A ball-lock pin, 6 mm in diameter with a grip of 40 mm, keeps the litter basket home at each rear corner. The grip is longer than what it clamps, and this part makes up the difference.

Heights are from the top of the runner, a 3 mm aluminium angle with a 6.3 mm hole for the pin. The pin's head rests at +9.5 mm on the basket's rim. The part sits under the runner at −3 mm, and the balls must spring out freely just below it, with 1 to 2 mm to spare. It must stay in place when the pin is pulled.

Around the pin's axis, the runner's downward leg is 11 mm away outboard, and a plastic strip ends 13 mm away along the runner. Sideways load goes from pin to runner; only the pin's tilt in its hole bears on this part. Salt water reaches it. Forty a year.

The length decides whether the pin locks. Of the 40 mm grip, 9.5 lies above the runner and 3 within it. I leave 1.5 mm spare so that the balls clear the end even with a bond line and tolerances, which makes the sleeve 40 − 9.5 − 3 − 1.5 = 26 mm.

The bore is 6.3 mm, like the runner's hole, so the pin runs through without a step. Outside it is 16 mm. That gives a ring nearly 5 mm wide for the adhesive and for the balls to bear under, and leaves 3 mm to the runner's leg and 5 mm to the strip.

A pull on the locked pin presses the sleeve against the runner, so the bond is spared that. It carries the sleeve's 12 g, the rub of the pin as it is pushed in, and the pin's tilt. A sideways load at the middle of the rim, 5.5 mm above the runner, puts 5.5/29 of itself on the sleeve's lower end. For 200 N that is 38 N, which 26 mm below the bond makes about 2.5 MPa at the bond's edge; a methacrylate adhesive bears that. It is turned from 6061 bar, tumbled and anodised.

The part in FreeCAD (millimetres):

```python
"""Pin sleeve. Bonded under a runner; the lock pin's balls spring out below it.
z = 0 is its lower end, 29 mm below the runner's top; its upper end, at z = 26, meets the runner."""

import FreeCAD as App
import Part
from FreeCAD import Vector

DECK_Z = 320
RIM_Z = DECK_Z - 19
LIP = 12
BASKET_T = 4
RUNNER_T = 3
GLIDE_T = 1.5
RUNNER_Z = RIM_Z - LIP - GLIDE_T
WING_Z = RIM_Z - BASKET_T
PIN_HOLE = 6.3
PIN_GRIP = 40
PIN_SPARE = 1.5
PIN_SLEEVE_D, PIN_SLEEVE_L = 16, PIN_GRIP - PIN_SPARE - (WING_Z - RUNNER_Z) - RUNNER_T
outer = PIN_SLEEVE_D
bore = PIN_HOLE
length = PIN_SLEEVE_L

piece = Part.makeCylinder(outer / 2, length)
piece = piece.cut(Part.makeCylinder(bore / 2, length + 2, Vector(0, 0, -1)))

result = piece
Part.show(result)
```
